Inner half of the fold in a drone's arm; 1,200 a year. Datum: centre of the joint face, distances inboard.

- Arm tube: 40 mm outside, its end at 14 mm. Two 4 mm spring pins, above and below at 48 mm, back up its joint.
- The outer half has an ear 16 mm thick, rounded to 5.5 mm about a vertical 6 mm pin in the plane of the joint face, 17.5 mm to one side of the axis. Above and below this ear the outer half is cut back 10 mm, which leaves room for ears on yours. The pin turns in the ear and must stay fixed in your half. The arm swings 130° and stops there on a bevel, shared equally.
- A locking sleeve slides over your half: bore 50 mm up to 38 mm, then a 30° cone to 45.4 mm, which must seat. A 46 × 2 O-ring at 32 mm gives it drag.
- A 10 mm bundle of motor leads passes through and flexes as the arm folds.
- Load: 260 N upward, 435 mm outboard.
- Wet, with pesticide.

Nearly every surface is round about the arm's axis, so I turn it from 6061-T6 and mill only the hinge and the leads' way. Hard anodising protects the sliding faces.

The barrel is 49.87 mm, a close fit in the sleeve, and ends in the 30° cone. Behind it is a 45 mm tail. The tube's 40.15 mm bore runs through the tail and into the barrel, and leaves a thin gap for adhesive. The weakest section is at the pin holes: 126 N m on 2,890 mm³ is 44 MPa.

For the hinge, a slot 16.2 mm wide and 10 mm deep takes the ear, and a 5.98 mm eye holds the pin by a press fit. Beyond the pin the face is cut back by 65°, half of the fold, so the two bevels meet at 130°.

The leads pass through a 24 mm hole set 6 mm off the axis, away from the pin, with a chamfer at each end. A hinge slot cut in as far as the arm's axis would break into this hole on the pin's side, take off the chamfer there and leave sharp edges down to 10 mm deep, just where the folding arm draws the leads, so they could wear through their insulation. The slot therefore stops 10 mm from the pin's axis, which clears the ear, and 7.5 mm from the arm's. The hole reaches 6 mm and its chamfer 7 mm, so the wall between slot and hole is 1.5 mm at its thinnest, and 0.5 mm at the chamfer's rim. The O-ring's groove is 46.6 mm in diameter, so the ring stands 0.3 mm proud of the sleeve's bore.

The model, in build123d:

```python
"""Fold fork."""

import math
from build123d import *

LEAD_IN = 0.5
TUBE_D = 40
FOLD_ANGLE = 130
FOLD_PIVOT = 17.5
FOLD_PIN = 6
FORK_EYE = FOLD_PIN - 0.02
BARREL_D, BARREL_PLAY, KNUCKLE_L, KNUCKLE_WEB, GLUE_GAP = 50, 0.13, 55, 14, 0.15  # hard anodising takes up 0.05 of the play
FORK_BARREL = 38
TAIL_D = 45
SEAT_ANGLE = 30
TUBE_PIN_AT = 48
TUBE_PIN_D = 4
EAR_R, EAR_BLEND, EAR_ROOM, TONGUE_T, TONGUE_PLAY = 5.5, 5, 10, 16, 0.2
WAY_D, WAY_Y = 24, -6  # the leads' way through the fold
ORING_AT = 32
ORING_GROOVE_D = 46.6
ORING_GROOVE_W = 2.5
SLEEVE_D = 57


def outline(points):
    """A face through the points, looking up whichever way they run."""
    area = sum(a[0] * b[1] - a[1] * b[0] for a, b in zip(points, points[1:] + points[:1]))
    return Face(Wire.make_polygon(points if area > 0 else points[::-1]))


def turned(profile):
    """The solid of revolution about z through (diameter, z) points."""
    with BuildPart() as part:
        with BuildSketch(Plane.XZ):
            add(outline([(d / 2, z) for d, z in profile]))
        revolve(axis=Axis.Z)
    return part.part


def ring(outside, bore, length):
    with BuildPart() as part:
        with BuildSketch():
            Circle(outside / 2)
            Circle(bore / 2, mode=Mode.SUBTRACT)
        extrude(amount=length)
    return part.part


BARREL = BARREL_D - BARREL_PLAY
TUBE_SEAT = TUBE_D + GLUE_GAP
KNUCKLE_BORE = [(TUBE_SEAT + 2 * LEAD_IN, KNUCKLE_L), (TUBE_SEAT, KNUCKLE_L - LEAD_IN), (TUBE_SEAT, KNUCKLE_WEB), (0, KNUCKLE_WEB)]
KNUCKLE_TAIL = [(TAIL_D, KNUCKLE_L - LEAD_IN), (TAIL_D - 2 * LEAD_IN, KNUCKLE_L)]


def seat_at(d):
    """How far from the joint face the fork's cone has this diameter."""
    return FORK_BARREL + (BARREL - d) / 2 / math.tan(math.radians(SEAT_ANGLE))


FORK_SKIN = [(BARREL, -EAR_R), (BARREL, FORK_BARREL), (TAIL_D, seat_at(TAIL_D)), *KNUCKLE_TAIL]


def knuckle_plan(toward):
    """A knuckle from above: joint face, ear and stop bevel. Its body lies toward +x or -x."""
    far, back = KNUCKLE_L + 5, BARREL_D / 2 + 3
    rise = far / math.tan(math.radians(FOLD_ANGLE / 2))
    with BuildSketch() as plan:
        add(outline([(0, -back), (0, FOLD_PIVOT), (toward * far, FOLD_PIVOT + rise), (toward * far, -back)]))
        with Locations((0, FOLD_PIVOT)):
            Circle(EAR_R)
        foot = (0, FOLD_PIVOT - EAR_R, 0)
        slope = Vector(0, FOLD_PIVOT) + Vector(toward * far, rise).normalized() * EAR_R
        fillet([plan.vertices().sort_by_distance(corner)[0] for corner in (foot, slope)], EAR_BLEND)
    return plan.sketch


def knuckle(skin, toward):
    with BuildPart() as part:
        add(Rot(0, 90 * toward, 0) * turned([(0, -EAR_R)] + skin + KNUCKLE_BORE))
        extrude(knuckle_plan(toward), amount=BARREL_D, both=True, mode=Mode.INTERSECT)
        lead_way = turned([(0, -1), (WAY_D + 4, -1), (WAY_D, 1), (WAY_D, KNUCKLE_WEB - 1), (WAY_D + 2, KNUCKLE_WEB), (0, KNUCKLE_WEB)])
        add(Pos(0, WAY_Y, 0) * Rot(0, 90 * toward, 0) * lead_way, mode=Mode.SUBTRACT)
        with Locations((toward * TUBE_PIN_AT, 0)):
            Hole(TUBE_PIN_D / 2)
    return part.part


with BuildPart() as fork:
    add(knuckle(FORK_SKIN, -1))
    with Locations((0, FOLD_PIVOT - EAR_ROOM)):  # the slot stops short of the leads' way, whose chamfer stays whole
        Box(2 * EAR_ROOM, BARREL_D, TONGUE_T + TONGUE_PLAY, align=(Align.CENTER, Align.MIN, Align.CENTER), mode=Mode.SUBTRACT)
    add(Pos(-ORING_AT - ORING_GROOVE_W / 2, 0, 0) * Rot(0, 90, 0) * ring(SLEEVE_D, ORING_GROOVE_D, ORING_GROOVE_W), mode=Mode.SUBTRACT)
    with Locations((0, FOLD_PIVOT)):
        Hole(FORK_EYE / 2)

result = fork.part
```
